- The upright body of a pedestal that lifts a small robot above a bench.
- It stands between two level steel plates, each 240 × 149 × 13 mm with 10 mm corners, and is joined to both for good.
- The lower plate lies on the bench. The upper plate's top must be 235 mm above the bench. Both are machined flat after joining.
- The robot's turning axis stands 40 mm from the plates' middle, along their length.
- Loads from the robot: 19 kg of weight, 98 N m of twist about the upright axis, and 150 N upward at 400 mm from the turning axis.
- Screw tips may come through both plates, so the space between them stays open near the screws.
- Needed: 50 a year, for indoor use.

Two 13 mm plates leave 235 - 26 = 209 mm, and that is the length. A hollow section of 240 × 150 mm follows the plates' outline, so the weld can run all round, and its open middle leaves room for screw tips.

Stress does not settle the 5 mm wall. The twist gives 98,000 / (2 × 235 × 145 × 5) = 0.3 MPa, and tipping, 150 N × 440 mm, gives about as much. The wall is there to weld to thick plates and to keep the pedestal stiff.

No standard hollow section measures 240 × 150 mm; the nearest is 250 × 150 mm. So the body is made of two channels, folded from 5 mm S235 plate at an inside radius of 5 mm, each with a 240 mm back and 75 mm sides. Their blanks are cut to the 209 mm length and tumbled to take off the burrs, and the folded channels are butt-welded along two upright seams. The ends need no machining, because the plates are faced once they are welded on, and that corrects the cut and the weld's pull. Powder coating follows the welding.

CAD program (CadQuery, mm):

```python
"""High riser. The origin is at the middle of its lower end, 13 mm above the bench; z points up."""

import cadquery as cq

RISERS = {"High riser": 235}
RISER_XS = (-160, 80)
RISER_W = 150
RISER_WALL = 5
RISER_PLATE_T = 13


def box_tube(w, h, wall, length):
    """A length of hollow section, standing on z = 0."""
    bore = (
        cq.Workplane("XY")
        .rect(w - 2 * wall, h - 2 * wall)
        .extrude(length)
        .edges("|Z")
        .fillet(wall)
    )
    return (
        cq.Workplane("XY")
        .rect(w, h)
        .extrude(length)
        .edges("|Z")
        .fillet(2 * wall)
        .cut(bore)
    )


def make_high_riser():
    return box_tube(
        RISER_XS[1] - RISER_XS[0],
        RISER_W,
        RISER_WALL,
        RISERS["High riser"] - 2 * RISER_PLATE_T,
    )


result = make_high_riser()
```
